- Carries a robot's battery from below; staff remove it to change the pack.
- Datum: the base plate's underside, at the pack's centre; x across, y rearward.
- Pack: 140 (x) × 126 (y) × 100 mm, 2.7 kg, corners rounded 4 mm. Its base lies 43 mm below the plate, and it rises through an opening of 142 (x) × 130 (y) mm. Double-sided tape holds it to this part.
- The plate has M4 threads at (±45,±76) for this part.
- Four other M4 screws, at (±18,±76), end 1 mm below the plate's underside.
- Nothing may hang lower than 48 mm under the plate, because door sills pass beneath.
- A foam pad presses the pack down from above.
- Indoor use; 200 a year.

A hat section does most of the job: a floor, two walls that hold the pack fore and aft, and two flanges that screw up against the plate. It is laser-cut from 2 mm 5052 sheet and bent four times, flanges first.

The walls stand 128 apart inside, which leaves 1 mm at each end of the 126 pack. Sideways the tray is open: there the plate's 142 opening holds the 140 pack, also with 1 mm on each side, and the tape keeps it on the floor while both are lifted in or out. The inside bends have a 2 mm radius and so stay clear of the pack's 4 mm corners. The underside ends 45 below the plate, inside the 48 allowed.

At 120 wide, the floor sees 26 N over a 130 span: 430 N mm on a section modulus of 80 mm³, or 5 MPa. That leaves ample strength for the foam pad's push.

Each flange has four 4.5 mm holes in line: the outer two take the tray's screws, and the inner two clear the screw tips, so that the flange lies flat.

CAD program (CadQuery, mm):

```python
"""Battery tray. The origin is the middle of the floor's underside, 45 below the plate's; X runs rearward, along the brief's y."""

import cadquery as cq


def four(x, y):
    return [(i * x, j * y) for i in (-1, 1) for j in (-1, 1)]


TRAY_T = 2
CHASSIS_Z = 70
CLEAR = {2.5: 2.9, 3: 3.4, 4: 4.5, 5: 5.5, 6: 6.6}  # ISO 273, medium
TRAY_Z, TRAY_W, TRAY_L, TRAY_ENDS = 25, 120, 128, 84
TRAY_SCREW_X, TRAY_SCREW_Y = 45, 76
STRAP_SCREW_X = 18
TRAY_DEEP = CHASSIS_Z - TRAY_T - TRAY_Z
TRAY_SCREWS = four(TRAY_SCREW_X, TRAY_SCREW_Y)
STRAP_SCREWS = four(STRAP_SCREW_X, TRAY_SCREW_Y)
CORNER_R = 4


def strip(line, thickness, width):
    """Sheet of one width, bent along an outline in X and Z with an inside radius of one thickness."""
    return (
        cq.Workplane("XZ")
        .polyline(line)
        .close()
        .extrude(width / 2, both=True)
        .edges("|Y and (not (<Z or >Z or <X or >X))")
        .fillet(thickness)
        .edges("|Y and (<Z or >Z) and (not (<X or >X))")
        .fillet(2 * thickness)
        .edges("|Z and (<X or >X)")
        .fillet(CORNER_R)
    )


def hat_line(deep):
    inside, outside, top = TRAY_L / 2, TRAY_L / 2 + TRAY_T, deep + TRAY_T
    return [
        (-TRAY_ENDS, deep), (-outside, deep), (-outside, 0),
        (outside, 0), (outside, deep), (TRAY_ENDS, deep),
        (TRAY_ENDS, top), (inside, top), (inside, TRAY_T),
        (-inside, TRAY_T), (-inside, top), (-TRAY_ENDS, top),
    ]


screw_holes = (
    cq.Workplane("XY", origin=(0, 0, TRAY_DEEP - TRAY_T))
    .pushPoints([(y, x) for x, y in TRAY_SCREWS + STRAP_SCREWS])
    .circle(CLEAR[4] / 2)
    .extrude(3 * TRAY_T)
)

tray = strip(hat_line(TRAY_DEEP), TRAY_T, TRAY_W).cut(screw_holes)

result = tray
```
